Turning a platter by hand at 72 crank turns per revolution is this gear's job. It fits a ground spindle seat of 40.025 mm, against a 66 mm hub face with four M5 threads, 12 mm deep, on a 53 mm circle. The mating worm is hardened steel, single-start and right-hand, module 1, with 20 mm pitch diameter and a 20° pressure angle. Its axis lies 46 mm from the spindle's and 4 mm below the hub face. The gear room is 78 mm across and its floor is 12 mm below the hub face. The platter takes up to 10 N m while cranking, in oil drops and at hand speed. Make 1,500 a year.

A hardened worm slides along the teeth, so the wheel is aluminium bronze, which runs well against steel. Its 72 teeth of module 1 give a 72 mm pitch diameter, which suits the 46 mm centres.

The rim is throated to a 9 mm radius and the flanks are hollow, so they touch the worm along a line. The wheel is 8 mm wide, centred on the worm. The tooth force is 10/0.036 = 280 N, about 85 MPa at the root if one tooth carries it all.

The 40 mm bore is a 0.025 mm press fit, backed by four M5 screws. Their heads sink 2.5 mm and so clear the floor by 1.5 mm. The blank is turned, the bore ground, and the teeth hobbed on an arbor in that bore, so they run true to it.

The model, in build123d:

```python
"""Worm wheel. Throated, with hollow right-hand flanks that touch the worm along a line; one tooth lies on +X at half height.
z = 0 is the face that the screw heads sink into; the face at z = 8 lies against the hub."""

from math import acos, atan, cos, degrees, hypot, pi, radians, sin, tan
from build123d import *

EDGE = 0.5
CLEAR = {5: 5.5, 6: 6.6, 8: 9, 10: 11}
COUNTERBORE = {5: (10, 5.5), 8: (14, 9)}
SPINDLE_D = 40
MODULE = 1
TEETH = 72
PRESSURE = 20
BACKLASH = 0.1
WHEEL_T = 8
WHEEL_BOLTS = 53
WHEEL_SUNK = 2.5
WORM_D = 20
LEAD = pi * MODULE
PITCH_R, WHEEL_OD, THROAT_R = MODULE * TEETH / 2, MODULE * (TEETH + 2.5), WORM_D / 2 - MODULE
WORM_Y = PITCH_R + WORM_D / 2


def polar(r, angle, z=0):
    return Vector(r * cos(radians(angle)), r * sin(radians(angle)), z)


def turned(*corners):
    """A body of revolution about Z from (diameter, z) corners; a third number chamfers the corner."""
    with BuildPart() as body:
        with BuildSketch(Plane.XZ) as section:
            Polygon(*[(c[0] / 2, c[1]) for c in corners], align=None)
            for d, z, size in (c for c in corners if len(c) == 3):
                chamfer(section.vertices().sort_by_distance((d / 2, z))[0], size)
        revolve(axis=Axis.Z)
    return body.part


def ring(outside, bore, length, edge=EDGE):
    return turned((bore, 0, EDGE), (outside, 0, edge), (outside, length, edge), (bore, length, EDGE))


WHEEL_HOLES = PolarLocations(WHEEL_BOLTS / 2, 4, 45).locations


def wheel_blank(stock=0):
    return ring(WHEEL_OD, SPINDLE_D - 2 * stock, WHEEL_T)


def flank_hollow(h):
    """How far the worm's flank falls back from a straight tooth, h beside the wheel's middle."""
    return (hypot(WORM_D / 2, h) - WORM_D / 2) * tan(radians(PRESSURE))


def tooth_flank(h, side):
    """The involute that rolls on the worm's flank in the plane h beside the wheel's middle."""
    worm_r, screw = hypot(WORM_D / 2, h), LEAD / 2 / pi
    base_r = PITCH_R * cos(atan(tan(radians(PRESSURE)) * WORM_D / 2 / worm_r + side * screw * h / worm_r**2))
    involute = lambda r: tan(acos(base_r / r)) - acos(base_r / r)
    on_pitch = screw * atan(2 * h / WORM_D) + side * (LEAD / 4 + BACKLASH / 2 - flank_hollow(h))
    radii = (PITCH_R - 1.25 * MODULE, PITCH_R, WHEEL_OD / 2 + 0.25)
    return Edge.make_three_point_arc(*[polar(r, degrees(on_pitch / PITCH_R + side * (involute(r) - involute(PITCH_R))), WHEEL_T / 2 + h) for r in radii])


flanks = [(tooth_flank(WHEEL_T * k / 4, -1), tooth_flank(WHEEL_T * k / 4, 1)) for k in range(-2, 3)]  # the roots run straight across
gap = Solid.make_loft([Wire([a, Edge.make_line(a @ 1, b @ 1), b, Edge.make_line(b @ 0, a @ 0)]) for a, b in flanks])
with BuildPart() as wheel:
    add(wheel_blank())
    with Locations((0, 0, WHEEL_T / 2)):
        Torus(WORM_Y, THROAT_R, mode=Mode.SUBTRACT)
    with PolarLocations(0, TEETH, 180 / TEETH):
        add(gap, mode=Mode.SUBTRACT)
    with Locations(Rot(180, 0, 0)), Locations(*WHEEL_HOLES):
        CounterBoreHole(CLEAR[5] / 2, COUNTERBORE[5][0] / 2, WHEEL_SUNK)

result = wheel.part
```
